Over each shoulder of a small robot goes a part that closes a ring round the arm's leads and gives pupils a standard face on top, four 2.2 mm holes on an 8 mm square, for parts of their own. The ring's lower half offers a flat face at y = −17 mm with 2.2 mm holes for two 2 mm push rivets at x = ±4, z = 11, where z counts up from the shoulder's roll axis, y backwards, and x from the ring's middle, 15 mm outboard of that axis; the leads fill the ring up to z = 16, and behind, a yoke's leg crosses the ring between z = −7.5 and 7.5. It swings up to 80° with the arm, when it must stay clear of the robot's midline 27 mm inboard of the roll axis and of the 11 mm wide chest strap that runs along it, 16 to 17 mm above the roll axis, takes only knocks, and 600 are needed a year.

With only knocks to take, a bent strip is enough: 1 mm aluminium 5052-H32, 15 mm wide. The turret punch makes holes and ribs, and four 45° bends follow on the press brake.

The strip runs up behind, over the top and down in front, 36 mm deep. Its front leg lies on the lower half's face and reaches down to z = −9.5, with 2.2 mm holes for the two rivets and three spare ones. The rear leg stops at z = 9, 1.5 mm above the yoke's leg, so the yoke passes through the gap.

The top is at z = 22.5, which leaves 5.5 mm over the leads. With the arm at 80°, its inner edge comes 22.5 sin 80° − 7.5 cos 80° = 21 mm inboard of the axis, so it stays 6 mm short of the midline. The strap's edge is nearer, 27 − 5.5 = 21.5 mm inboard. Level with the strap's underside, the hoop's top face comes (22.5 − 16 cos 80°) / sin 80° = 20 mm inboard, which leaves 1.5 mm. A pupil's part on top takes more than this: 1 mm sheet and its rivets' 1.3 mm heads stand 2.3 mm high and would strike the strap at 80°. With such a part the roll must be limited to 70°, where (24.8 − 16 cos 70°) / sin 70° = 20.6 mm leaves 0.9 mm; a thicker part needs a lower limit still.

Two pressed ribs stiffen each slanting corner.

The part in CadQuery (millimetres):

```python
"""Shoulder hoop. The ring's upper half; its origin lies level with the roll axis."""

import math
import cadquery as cq

SHEET, BEND_R = 1, 1
WIDTH = 15
GRID = 8
HOLE = 2.2
MARK_HOLE = 1.5
HALF = GRID / 2
SQUARE = [(u, v) for u in (-HALF, HALF) for v in (-HALF, HALF)]
SHOULDER = 5.5  # the 45 degree corner of yokes and hoops
RIB_L, RIB_W, RIB_R, RIB_H, RIB_PITCH = 2.8, 1, 0.4, 0.5, 5  # top of a pressed rib
YOKE_WEB = 22.5
FORK_R = 1
CHEST_ROWS = (28, 36, 44)
ROLL_Z = 33
RING_HALF = 18
RING_BOTTOM = -15
RING_ROW, RING_EYE = CHEST_ROWS[-1] - ROLL_Z, 1.5
RING_PINS = [(s * HALF, RING_ROW) for s in (-1, 1)]
RING_HOLES = [(0, RING_EYE), *[(s * HALF, RING_ROW - 2 * GRID) for s in (-1, 1)]]
HOOP_REAR_END = 9


def strip(plane, *corners):
    """The section of a bent strip. The corners run along its outside, with the metal on their left."""
    points = [cq.Vector(*corner) for corner in corners]
    up = cq.Vector(0, 0, 1)
    outside, inside = [], []  # the two ends of each bend
    for before, corner, after in zip(points, points[1:], points[2:]):
        into, out = (corner - before).normalized(), (after - corner).normalized()
        setback = (BEND_R + SHEET) * math.tan(into.getAngle(out) / 2)
        a, b = corner - into * setback, corner + out * setback
        outside.append((a, b))
        inside.append((b + up.cross(out) * SHEET, a + up.cross(into) * SHEET))
    first = points[0] + up.cross((points[1] - points[0]).normalized()) * SHEET
    last = points[-1] + up.cross((points[-1] - points[-2]).normalized()) * SHEET

    section = cq.Workplane(plane).moveTo(points[0].x, points[0].y)
    for a, b in outside:
        section = section.lineTo(a.x, a.y).tangentArcPoint(b, relative=False)
    section = section.lineTo(points[-1].x, points[-1].y).lineTo(last.x, last.y)
    for a, b in reversed(inside):
        section = section.lineTo(a.x, a.y).tangentArcPoint(b, relative=False)
    return section.lineTo(first.x, first.y).close()


def ribs(body, a, b):
    """Two stiffening ribs in the slant of a strip that runs from corner a to corner b."""
    start, end = cq.Vector(0, *a), cq.Vector(0, *b)
    along = (end - start).normalized()
    plane = cq.Plane((start + end) / 2, along, cq.Vector(1, 0, 0).cross(along))
    # forms with 45 degree walls, pressed up through the sheet
    base = (
        cq.Sketch()
        .push([(0, -RIB_PITCH / 2), (0, RIB_PITCH / 2)])
        .rect(RIB_L + 2 * RIB_H, RIB_W + 2 * RIB_H)
        .reset()
        .vertices()
        .fillet(RIB_R + RIB_H)
    )
    raised = cq.Workplane(plane).workplane(offset=SHEET).placeSketch(base).extrude(RIB_H, taper=45)
    hollow = cq.Workplane(plane).placeSketch(base).extrude(RIB_H, taper=45)
    return body.union(raised).cut(hollow)


knee, crown, hem = YOKE_WEB - SHOULDER, RING_HALF - SHOULDER, RING_BOTTOM + SHOULDER
corners = [(RING_HALF, HOOP_REAR_END), (RING_HALF, knee), (crown, YOKE_WEB), (-crown, YOKE_WEB), (-RING_HALF, knee), (-RING_HALF, hem)]

hoop = (
    strip("YZ", *corners)
    .extrude(WIDTH / 2, both=True)
    .edges("|Y")
    .filter(lambda e: e.Center().z < knee)
    .fillet(FORK_R)
)
hoop = (
    hoop.copyWorkplane(cq.Workplane("XZ", origin=(0, -RING_HALF, 0)))
    .pushPoints(RING_PINS + RING_HOLES)
    .hole(HOLE, 2 * SHEET)
)
# The kit's standard face: four rivet holes on the grid, and one in the middle.
hoop = (
    hoop.copyWorkplane(cq.Workplane("XY", origin=(0, 0, YOKE_WEB)))
    .pushPoints(SQUARE)
    .hole(HOLE, 2 * SHEET)
    .pushPoints([(0, 0)])
    .hole(MARK_HOLE, 2 * SHEET)
)
hoop = ribs(hoop, *corners[1:3])
hoop = ribs(hoop, *corners[3:5])

result = hoop
```
